We need the lower row of teeth for a toy dinosaur's jaw, 60,000 sets a year. Datum: the front middle of the mouth's floor, u rearward, v sideways, w up.

The jaw's opening, as half widths at u −1.3, 0, 7, 20, 34, 43: 0, 7, 11.8, 14, 15.7, 15.7. Two posts in it end at w −1.3, with 2.2 mm holes at u 9.9 and 27.9 on the middle line, square to the jaw's rim and so 3.5° off w. Behind u 40.2, two ribs stand in the opening at v ±1.6 to ±3.6.

A tongue lies on the floor at w 0; its 2 mm pegs come down at u 15 and 33.

With the mouth shut, upper teeth end at (u, ±v, w): 1.9, 5.5, 5.9; 10.5, 10, 7.2; 17.4, 10.2, 6.3; 23.9, 10.2, 5.7. They mustn't strike.

Fingers go in here: EN 71-1 and ASTM F963 forbid sharp points, and a 70 N pull must not free a tooth.

Fourteen single teeth would be fourteen small parts to lose. One ABS moulding carries them all on a deck 1.3 mm thick, which fills the height between the posts and the mouth's floor and lies 0.25 mm inside the opening's front and sides. It ends at u 39.75, ahead of the ribs.

The teeth follow the jaw's edge and stand 5.3 to 8.2 mm high. They are low where an upper tooth hangs over them; the tall second pair stands beside the first upper pair, and the tall last pair lies behind all of them.

Each tooth is a flattened cone, 3.8 to 7.8 mm long at its foot. The tips are rounded and at least 1.6 mm long near their ends, which is meant to stop them in the 1.15 mm opening of the sharp-point gauge.

Two tapered pegs enter the posts and place the deck for gluing. They point along w, and the holes are loose enough for the 3.5°. Two 2.1 mm holes take the tongue's pegs. All teeth point upward, so the mould opens without slides.

Glued to the posts alone, the deck fails the 70 N pull: a last tooth stands 11.3 mm out from the posts' sides, and 70 × 11.3 = 791 N mm on even 40 mm of deck, 1.3 mm thick, makes 70 MPa, where ABS breaks at about 40. So a gap-filling two-part acrylic adhesive also fills the 0.25 mm gap along the front and both sides, and round the deck's rear corners back to u 39, where the gap has grown to 0.9 mm, over the deck's full 1.3 mm; on the 5.9 mm beside that tooth, from u 33.1 to 39, 70 N is then 9.1 MPa in the glue. The pull lies 2.05 mm inside the glued edge, so the posts hold only 70 × 2.05 / 13.35 = 10.7 N of it; at the tooth's inner side, 9.6 mm from them, that is 103 N mm, and 29 MPa on the 12.6 mm of deck under the last two teeth. Such adhesives shear at 15 MPa or more between metals, but strips of ABS mostly tear before the glue does, so the first glued jaws must be pulled to prove it.

The model, in build123d:

```python
"""Lower teeth. In the frame of the deck that carries them."""

from math import cos, radians, sin, tan
from build123d import *

SIDES = LEFT, RIGHT = -1, 1
DRAFT = 0.8
LOWER_TIP = 1.6
MOUTH = [(-101.3, 0), (-100, 7), (-93, 11.8), (-80, 14), (-66, 15.7), (-57, 15.7)]
DECK_AT, DECK_TILT, DECK_T, DECK_END = (-100, 94), 3.5, 1.3, -60
LOWER_TEETH = [(-99, 2.2, 3.8, 0.7, 100), (-96.2, 7.5, 7.4, 0.5, 102.4), (-88.8, 10.4, 7.8, 0.44, 100.2), (-82.4, 11.4, 7.4, 0.46, 101),
               (-75.9, 12.3, 6.8, 0.5, 100.8), (-70.2, 12.9, 6.2, 0.52, 101.6), (-63.8, 13.4, 7.2, 0.46, 103.6)]  # x, y, length, thickness to length, z of the tip
DECK_PEGS, PEG_D = (-90, -72), 2


def inset(outline, by):
    """A polygon's corners, moved inward."""
    turn = sum(p[0] * q[1] - q[0] * p[1] for p, q in zip(outline, [*outline[1:], outline[0]]))
    out = []
    for before, p, after in zip([outline[-1], *outline], outline, [*outline[1:], outline[0]]):
        u, v = (Vector(*p) - Vector(*before)).normalized(), (Vector(*after) - Vector(*p)).normalized()
        step = Vector(-(u + v).Y, (u + v).X) * ((by if turn > 0 else -by) / (1 + u.dot(v)))
        out.append((p[0] + step.X, p[1] + step.Y))
    return out


def loop(corners, round_by):
    """A closed wire through the corners, each rounded over up to round_by along both its sides."""
    if not round_by:
        return Wire.make_polygon(corners)
    near = lambda p, q: p + (q - p) * min(round_by / (q - p).length, 0.45)
    bends = [(near(p, a), p, near(p, b)) for a, p, b in zip([corners[-1], *corners], corners, [*corners[1:], corners[0]])]
    return Wire([e for this, then in zip(bends, bends[1:] + bends[:1]) for e in (Edge.make_bezier(*this), Edge.make_line(this[2], then[0]))])


def prism(outline, z0, z1, draft=1.0, round_by=0, at=Plane.XY):
    """An outline at z0, drawn to z1; it narrows on the way by the draft angle."""
    ends = [(outline, z0), (inset(outline, abs(z1 - z0) * tan(radians(draft))), z1)]
    return Solid.make_loft([loop([at.from_local_coords((u, v, z)) for u, v in shape], round_by) for shape, z in ends], ruled=True)


def both(half):
    """An outline that is symmetric about its first axis, from the corners on one side."""
    return [*half, *((u, -v) for u, v in reversed(half) if v)]


def rod(start, end, d, d_end=None):
    """A round bar or cone from one point to another."""
    way = Vector(end) - Vector(start)
    at = Plane(start, z_dir=way)
    return Solid.make_cylinder(d / 2, way.length, at) if d_end in (None, d) else Solid.make_cone(d / 2, d_end / 2, way.length, at)


def spike(foot, tip, d, d_tip, squash=1.0, belly=0.0, long=(1, 0, 0)):
    """A round-ended cone, d across at its foot in the direction long, and squash times that across it; belly swells its flank."""
    way = Vector(tip) - Vector(foot)
    h, r = way.length, d_tip / 2
    x = Vector(long) - way.normalized() * way.normalized().dot(Vector(long))
    at = Plane(foot, x, way)
    flank = Edge.make_spline([(d / 2, 0, 0), ((d / 2 + r) / 2 + belly, 0, (h - r) / 2), (r, 0, h - r)])
    nose = Edge.make_spline([(r, 0, h - r), (0, 0, h)], [flank % 1, (-1, 0, 0)])
    solid = Solid.revolve(Face(Wire([Edge.make_line((0, 0, 0), (d / 2, 0, 0)), flank, nose, Edge.make_line((0, 0, h), (0, 0, 0))])), 360, Axis.Z)
    return at * (solid if squash == 1 else solid.transform_geometry(Matrix([[1, 0, 0, 0], [0, squash, 0, 0], [0, 0, 1, 0]])))


def tilted(place, angle):
    """A frame in the middle plane whose top leans forward by the angle."""
    return Plane((place[0], 0, place[1]), (cos(radians(angle)), 0, sin(radians(angle))), (-sin(radians(angle)), 0, cos(radians(angle))))


DECK = tilted(DECK_AT, DECK_TILT)

local = lambda x, y, z: DECK.to_local_coords(Vector(x, y, z))
rim = [(x - DECK_AT[0], y) for x, y in [*MOUTH[:-1], (DECK_END, MOUTH[-1][1])]]
with BuildPart() as teeth:
    add(prism(inset(both(rim), 0.25), 0, -DECK_T, DRAFT, 3))  # two-part acrylic adhesive fills the gap round its front and sides, back to u 39
    for x, y, d, squash, z in LOWER_TEETH:
        tip = local(x, y, z)
        long = (0, 1, 0) if y < 3 else (1, 0.9 if y < 9 else 0.17, 0)
        add([spike((tip.X, s * y, -0.3), (tip.X - 0.3, s * y, tip.Z), d, max(0.3 * d, LOWER_TIP), squash, 0.05 * d, (long[0], s * long[1], 0)) for s in (LEFT, RIGHT)])
    add([rod(((u := (x - DECK_AT[0]) / cos(radians(DECK_TILT)) - 0.12), 0, -1), (u, 0, -4.3), PEG_D + 0.1, PEG_D - 0.25) for x in DECK_PEGS])
    with Locations(*[(x - DECK_AT[0] + 5, 0) for x in DECK_PEGS]):  # for the tongue's pegs
        Hole(PEG_D / 2 + 0.05)

result = teeth.part
```
